The lower cover of an indoor delivery robot, painted to match the rest, 800 a year. Datum: the floor under the axle's middle; x to the rear.

It rests on four M4 standoffs with tops at z = 223, at (-196, ±110) and (38, ±177). The deck below them spans x = -243 to 205, y = ±192, z = 200 to 208. Tyres reach y = ±208 and z = 165, or 172 when their suspension gives.

Bumpers with tops at z = 63.7 run round both ends beyond x = ±108. Their outline is 546 x 464 with 108 mm corners, and they must strike first. A knock slides a bumper in by up to 5 mm, or turns it by up to 1.6 degrees. The tower stands flush with the sides from x = 72 back, above z = 201.

A 3 mm cover plate, 370 wide, from x = -204 to 72.5, lies on top with its face near z = 230. Under it, hands need an opening from x = -200 to 50, y = ±92. Charging strips, 130 x 12, face forward at z = 112 and 146, with their faces at x = -255.

One ABS moulding with a 3.5 mm wall suits a large painted cover at this volume. It is 518 x 440 mm at the crease with 95 mm corners, and widens by 1 degree toward the floor so that it draws off the core. It stays inside the bumpers all round.

The lower edge lies at z = 65, just over the bumpers, and drops to 39 in a skirt about 200 mm long beside each wheel, where there is no bumper. Above z = 200 the wall leans in at 40 degrees from upright, up to the flat top.

A recess in the top, 3.5 mm deep with a ledge 18 mm wide, takes the cover plate. The standoffs meet the ledge from below, so the plate's screws clamp plate and shell together. The service opening cuts on into the ledge at the front, and leaves 5 mm of it. The rear of the top is notched from x = 71 for the tower. Two slots, 134 x 14 mm, clear the charging strips by at least 1 mm. They lie across the draw, so a slide in the mould must form them.

The model, in CadQuery:

```python
"""Base shell."""

import math
import cadquery as cq

DRAFT = 1
SEAM = 1  # between the tower and this shell
BASE_L, BASE_W, BASE_R = 518, 440, 95  # at the crease
BASE_LOW, BASE_CREASE, BASE_TOP = 39, 200, 230
BASE_CHAMFER, BASE_BLEND = 40, 12  # degrees from upright; radius of its two edges
BASE_WALL = 3.5
SKIRT_L, SKIRT_TOP = 198, 65
RECESS_L, RECESS_W, RECESS_R = 410, 372, 45  # takes the deck cover
LEDGE = 18
CONTACT_L = 130
CONTACT_H = 12
CONTACT_Z = (112, 146)
SIDE_Y, REAR_X, REAR_R = BASE_W / 2, 212, 45
SLOT_BACK = 72
SIDES = (-1, 1)  # left, right
CLEAR = {2: 2.4, 3: 3.4, 4: 4.5, 5: 5.5, 6: 6.6, 8: 9}  # clearance holes by thread


def pairs(*points):
    """Each point and its mirror image across y = 0."""
    return [(x, side * y) for x, y in points for side in SIDES]


SERVICE_FROM, SERVICE_TO, SERVICE_HALF, SERVICE_R = -200, 50, 92, 6  # the opening for hands, under the cover plate
LEDGE_TOP = BASE_TOP - BASE_WALL
SHELL_HOLES = pairs((-196, 110), (38, 177))


def tan(degrees):
    return math.tan(math.radians(degrees))


def plan(x0, x1, half, r, corners=None):
    """A rectangle from x0 to x1, symmetric about its x axis, with rounded corners."""
    return (
        cq.Sketch()
        .push([((x0 + x1) / 2, 0)])
        .rect(x1 - x0, 2 * half)
        .reset()
        .vertices(corners)
        .fillet(r)
    )


def flared(x0, x1, half, r, z, depth, draft, corners=None):
    """The plan at height z drawn out by the depth, up or down, widening by the draft."""
    by = abs(depth) * tan(draft)
    wide_end = cq.Plane(origin=(0, 0, z + depth), xDir=(1, 0, 0), normal=(0, 0, -1 if depth > 0 else 1))
    return (
        cq.Workplane(wide_end)
        .placeSketch(plan(x0 - by, x1 + by, half + by, r + by, corners))
        .extrude(abs(depth), taper=draft)
    )


def recess_size(by=0):
    return -RECESS_L / 2 - by, RECESS_L / 2 + by, RECESS_W / 2 + by, RECESS_R + by


def base_body(inset=0):
    """The base's outer form, or the room that lies inset within it."""
    crease, low = BASE_CREASE - inset * tan(BASE_CHAMFER / 2), BASE_LOW - 2 * inset
    top = BASE_TOP - inset
    waist = (inset - BASE_L / 2, BASE_L / 2 - inset, BASE_W / 2 - inset, BASE_R - inset)
    shoulder = (
        cq.Workplane("XY", origin=(0, 0, crease))
        .placeSketch(plan(*waist))
        .extrude(top - crease, taper=BASE_CHAMFER)
    )
    return (
        flared(*waist, crease, low - crease, DRAFT)
        .union(shoulder)
        .edges()
        .filter(lambda e: min(abs(e.Center().z - crease), abs(e.Center().z - top)) < 0.01)
        .fillet(BASE_BLEND - inset)
        .cut(flared(*recess_size(inset), LEDGE_TOP - inset, 10, 3))
    )


def under_skirt():
    """All that lies below the base shell's lower edge."""
    foot, top, far = SKIRT_L / 2, SKIRT_L / 2 + 1.5, BASE_L
    edge = [(-far, SKIRT_TOP), (-top, SKIRT_TOP), (-foot, BASE_LOW), (foot, BASE_LOW), (top, SKIRT_TOP), (far, SKIRT_TOP)]
    return cq.Workplane("XZ").polyline([*edge, (far, -100), (-far, -100)]).close().extrude(BASE_W, both=True)


def contact_slot(z, reach=12):
    """Narrows inwards from its wide outer end."""
    by = reach * tan(3)
    return (
        cq.Workplane("YZ", origin=(BASE_WALL + 2 - BASE_L / 2 - reach, 0, z))
        .slot2D(CONTACT_L + 4 + 2 * by, CONTACT_H + 2 + 2 * by)
        .extrude(reach, taper=3)
    )


def tower_notch():
    gap = SEAM / 2
    return flared(
        SLOT_BACK - SEAM, REAR_X + gap, SIDE_Y + gap, REAR_R + gap, BASE_CREASE, 40, DRAFT, corners=">X"
    )


shell = base_body().cut(base_body(BASE_WALL))
for opening in (recess_size(-LEDGE), (SERVICE_FROM, SERVICE_TO, SERVICE_HALF, SERVICE_R)):
    shell = shell.cut(flared(*opening, BASE_TOP, -12, DRAFT))
shell = shell.cut(tower_notch()).cut(under_skirt())
for z in CONTACT_Z:
    shell = shell.cut(contact_slot(z))
shell = shell.cut(
    cq.Workplane("XY", origin=(0, 0, LEDGE_TOP))
    .pushPoints(SHELL_HOLES)
    .circle(CLEAR[4] / 2)
    .extrude(-2 * BASE_WALL)
)

result = shell
```
